This is the top plate of a school robot: it carries the teacher's boards and the cells, and covers the motor driver below, which pupils should still be able to see.

It sits on four hexagon posts, 4.7 across flats, with M3 studs at (±40, ±34) from the plate's centre. A battery holder, 56.6 x 31.5, is centred at (4.5, 0) and held by M3 screws at (-15.5, 0) and (24.5, 0). If the holder is left off, cables should pass through the middle. Motor plugs, 5.1 x 3.1 in section, must pass up through the plate at several places.

Boards fix with M3 screws in positions nobody can tell us, and the pattern is revised most years. The load is 0.5 kg, taken as 5 N in the middle. The plate must stay within 170 mm and turn without catching on walls. It is used indoors. We make 20,000 a year.

Unknown board positions call for slots rather than a fixed hole pattern, and a pattern revised yearly calls for a cut sheet rather than a mould. I use clear acrylic, 2.5 mm, laser cut with no second operation.

The plate is a 140 mm disc, so no corner catches as it turns. Twenty slots run across it, all 3.3 mm wide: that takes an M3 screw anywhere along them, and the longer ones let the 3.1 mm plugs through. Six single holes add fixed points, but the holder's side covers 0.4 mm of the one at (-20.5, 17), so that one takes a screw only if the holder is left off. A 20 mm hole in the middle passes cables if the holder is left off.

The weakest section between the posts is at x = -1.5, where the centre hole and two slots leave 41.6 mm of width. With 5 N midway between posts 80 mm apart, the moment is 100 N mm and the stress 100 / (41.6 x 2.5² / 6) = 2.3 MPa. Even three times that at a slot's end is safe. The thinnest land, 1.7 mm, is outside the two short slots near the front edge, at x = -54, so those are for light parts only.

CAD program (build123d, mm):

```python
"""Upper deck."""

from build123d import *

BOTH = (1, -1)
M3_HOLE = 3.3
HOLDER_SCREW_PITCH = 40
DECK_D = 140
SHEET = 2.5
POST_X, POST_Y = 40, 34
POSTS = [(a * POST_X, s * POST_Y) for a in (-1, 1) for s in BOTH]
HOLDER_X = 4.5
HOLDER_SCREWS = [(HOLDER_X + a * HOLDER_SCREW_PITCH / 2, 0) for a in (-1, 1)]
SLOT_WIDTH, CENTRE_HOLE_D = 3.3, 20
CROSS_SLOTS = [(x, -21, 21) for x in (-61.5, -54, -39, 47.5)]
SIDE_SLOTS = [(-54, 37, 39), (-24, 22.5, 58.5), (-14.5, 32, 58.5), (-1.5, 22.5, 58.5), (9.5, 22.5, 58.5), (19.5, 18, 58.5), (61.3, 14.5, 20.5)]
ODD_SLOTS = [(33.5, 33, 53), (33.5, -53, -22)]
BOARD_HOLES = [(-15.7, 24.5), (-15.7, -24.5), (-20.5, 17), (33.5, 21.5), (30.5, 26.5), (26, -27)]


def upper_deck_outline():
    slots = CROSS_SLOTS + ODD_SLOTS + [(x, s * a, s * b) for x, a, b in SIDE_SLOTS for s in BOTH]
    with BuildSketch() as plan:
        Circle(DECK_D / 2)
        Circle(CENTRE_HOLE_D / 2, mode=Mode.SUBTRACT)
        for x, start, end in slots:
            with Locations((x, (start + end) / 2)):
                SlotCenterToCenter(abs(end - start), SLOT_WIDTH, rotation=90, mode=Mode.SUBTRACT)
        with Locations(*POSTS, *BOARD_HOLES, *HOLDER_SCREWS):
            Circle(M3_HOLE / 2, mode=Mode.SUBTRACT)
    return plan.sketch


with BuildPart() as deck:
    extrude(upper_deck_outline(), SHEET)

result = deck.part
```
